Lid for the connection box of a robot gripper. It holds the arm's electrical connector, and it locates an air pipe that lies just beneath. x runs outward from the gripper's axis.

- The lid closes an opening 40.1 mm wide between radius 53.5 and radius 75.5.
- Connector at x 62.5, y −3.5: barrel M8, clamped by a nut from above. A lug 2.4 wide and 2 high on its flange reaches 5 mm from the centre, toward the gripper's axis. Tightening a plug must not turn it.
- Air fitting at x 62.5, y 12.4: body 9.6 across. It seals on the pipe below and must not bear on the lid.
- M2.5 × 6 screws: into the box at (70, ±16.7) and (54, −16.7), and into the pipe at (55.6, 16.2), with at least 3 mm of thread engaged.
- IP40, visible, handled when leads are changed; 400 a year.

A flat part with nothing but through-features is laser-cut, here from 5052 sheet, deburred and anodised black.

At 2.5 mm thick it leaves 3.5 mm of each screw for the thread below, and it is thicker than the connector's 2 mm lug, so the nut on top still clamps the plate. The outline is 39.6 wide and starts at radius 53.75, which leaves 0.25 mm at the sides and at the back.

The connector's hole is 8.2, with a notch 2.6 wide on the side of the gripper's axis. The lug stands in it and takes the torque of the plug, so the nut only has to clamp.

The fitting's hole is 10.2. That is 0.3 clear all round, so the fitting passes through and seats on the pipe alone. The fourth screw draws the pipe up against the underside. All four holes are 2.8, which lets the plate settle before it is tightened.

The part in build123d (millimetres):

```python
"""Top plate."""

from build123d import *

CLEARANCE = {2: 2.2, 2.5: 2.8, 3: 3.4, 4: 4.5, 5: 5.5, 6: 6.6}
LOBE_R = 53.5
AIR_Y = 12.4
BOX_R = 75.5
BOX_EDGE = 0.6
PLATE_W = 39.6
PLATE_T = 2.5
PLATE_GAP = 0.25
PLATE_SCREWS = [(70, 16.7), (70, -16.7), (54, -16.7), (54, 16.7)]
TOP_SCREWS, PIPE_SCREW = PLATE_SCREWS[:3], (55.6, 16.2)  # the fourth screw draws the air pipe up against the plate
SOCKET_X = 62.5
SOCKET_MID = -3.5
FITTING_HOLE_D = 10.2
LUG_W = 2.4
PANEL_PLAY = 0.1
ARM_PLUG_D = 8
ARM_NUT_AF = 10
FAR = 120  # longer than any piece


def sector(inner, outer, y0, y1):
    """The part of a ring about the main axis that lies in front, between y0 and y1."""
    with BuildSketch() as part:
        Circle(outer)
        Circle(inner, mode=Mode.SUBTRACT)
        with Locations((0, y0)):
            Rectangle(FAR, y1 - y0, align=Align.MIN, mode=Mode.INTERSECT)
    return part.sketch


def plate_outline():
    with BuildSketch() as outline:
        add(sector(LOBE_R + PLATE_GAP, BOX_R, -PLATE_W / 2, PLATE_W / 2))
        fillet(outline.vertices(), BOX_EDGE)
    return outline.sketch


def keyed_hole(d, lug_d):
    with BuildSketch() as hole:
        Circle(d / 2 + PANEL_PLAY)
        Rectangle(lug_d / 2 + PANEL_PLAY, LUG_W + 2 * PANEL_PLAY, align=(Align.MAX, Align.CENTER))
    return hole.sketch


def top_plate_outline():
    with BuildSketch() as outline:
        add(plate_outline())
        with Locations(*TOP_SCREWS, PIPE_SCREW):
            Circle(CLEARANCE[2.5] / 2, mode=Mode.SUBTRACT)
        with Locations((SOCKET_X, SOCKET_MID)):
            add(keyed_hole(ARM_PLUG_D, ARM_NUT_AF), mode=Mode.SUBTRACT)
        with Locations((SOCKET_X, AIR_Y)):
            Circle(FITTING_HOLE_D / 2, mode=Mode.SUBTRACT)
    return outline.sketch


with BuildPart() as plate:
    extrude(top_plate_outline(), PLATE_T)

result = plate.part
```
